Two 4 mm steel ropes, 23 mm apart, come up from a winch, turn over this sheave and go down inside a column. As they wind along the winch's drum, they reach the sheave at up to 2.5° to its plane. At rest they load it with 5.5 kN; it turns at about one revolution a second, in short moves. It runs on a fixed 20 mm pin between supports 38 mm apart, under a guard of 41 mm inside radius that should keep slack ropes in place. It dips through an opening 37 mm wide and 82 mm high in a plate, and through a window behind it, 39 mm wide and 60 mm high, and the ropes then run 5 mm from the face of a moving tube, which the rim must not touch. Ropes should last, so avoid tight bends. Quantity: 25 a year.

Rope life asks for a large diameter and the guard limits it. I take a pitch diameter of 72 mm, 18 times the rope. The rim is 77 mm, so it stands 2.5 mm from the guard, too little for a 4 mm rope to slip out, and also 2.5 mm from the moving tube.

Both grooves are in one body, since the ropes always run together. Their bottoms are rounded to 4.4 mm diameter, a tenth more than the rope, so the rope is supported without being pinched. A rope that comes in at 2.5° is 0.6 mm aside where it crosses the rim, 13.6 mm before it touches down. Parallel sides would leave only 0.2 mm beside it, so it would rub on the groove's edge and wear. The sides therefore open at 45° to each other from the round bottom, to 6.7 mm at the rim, and the rope clears them. At 35 mm the body leaves 1.5 mm to each support and 1 mm to each side of the plate's opening.

Each end has a 47 mm seat, 14 mm deep, for a 6204 ball bearing; the two carry 2.75 kN each. A smaller bore between them forms the shoulders. About 10 mm of metal stays under the grooves.

I turn it from 7075-T6, which is harder than common alloys and resists rope wear better. Both grooves are cut in one chucking, so they have the same diameter.

The model, in CadQuery:

```python
"""Entry sheave."""

from math import cos, radians, sin
import cadquery as cq

LEAD_IN = 0.5  # chamfer on the seats' mouths and the rim's edges
PRESS = 0.02  # taken off a bore that a pin or a bearing is pressed into
LINE_D = 4
LINE_Y = 11.5
ENTRY_D = 72
ENTRY_HALF = 17.5
GROOVE_ANGLE = 45  # between a groove's sides, which clear a rope that comes in at 2.5 degrees
BEARING = {6204: (20, 47, 14, 28.1)}
BOTH = (-1, 1)


def rope_groove(pitch_d, z, rope):
    """The section of a groove; its round bottom is a tenth wider than its rope, and its sides open from there."""
    r = 0.55 * rope
    bottom = pitch_d / 2 - rope / 2
    a = radians(GROOVE_ANGLE / 2)
    x, y = bottom + r - r * sin(a), r * cos(a)
    dx, dy = 10 * cos(a), 10 * sin(a)
    return (
        cq.Workplane("XZ")
        .moveTo(x, z - y)
        .lineTo(x + dx, z - y - dy)
        .lineTo(x + dx, z + y + dy)
        .lineTo(x, z + y)
        .threePointArc((bottom, z), (x, z - y))
        .close()
    )


def make_entry_sheave():
    _, outside, width, _ = BEARING[6204]
    r, seat_r, half, c = ENTRY_D / 2 + 2.5, (outside - PRESS) / 2, ENTRY_HALF, LEAD_IN
    wheel = (
        cq.Workplane("XZ")
        .polyline([
            (seat_r, -half), (r, -half), (r, half), (seat_r, half),
            (seat_r, half - width), (21, half - width), (21, width - half), (seat_r, width - half),
        ])
        .close()
        .revolve(360, (0, 0, 0), (0, 1, 0))
        .faces("<Z or >Z")
        .edges()
        .chamfer(c)
    )
    for s in BOTH:
        wheel = wheel.cut(rope_groove(ENTRY_D, s * LINE_Y, LINE_D).revolve(360, (0, 0, 0), (0, 1, 0)))
    return wheel


result = make_entry_sheave()
```
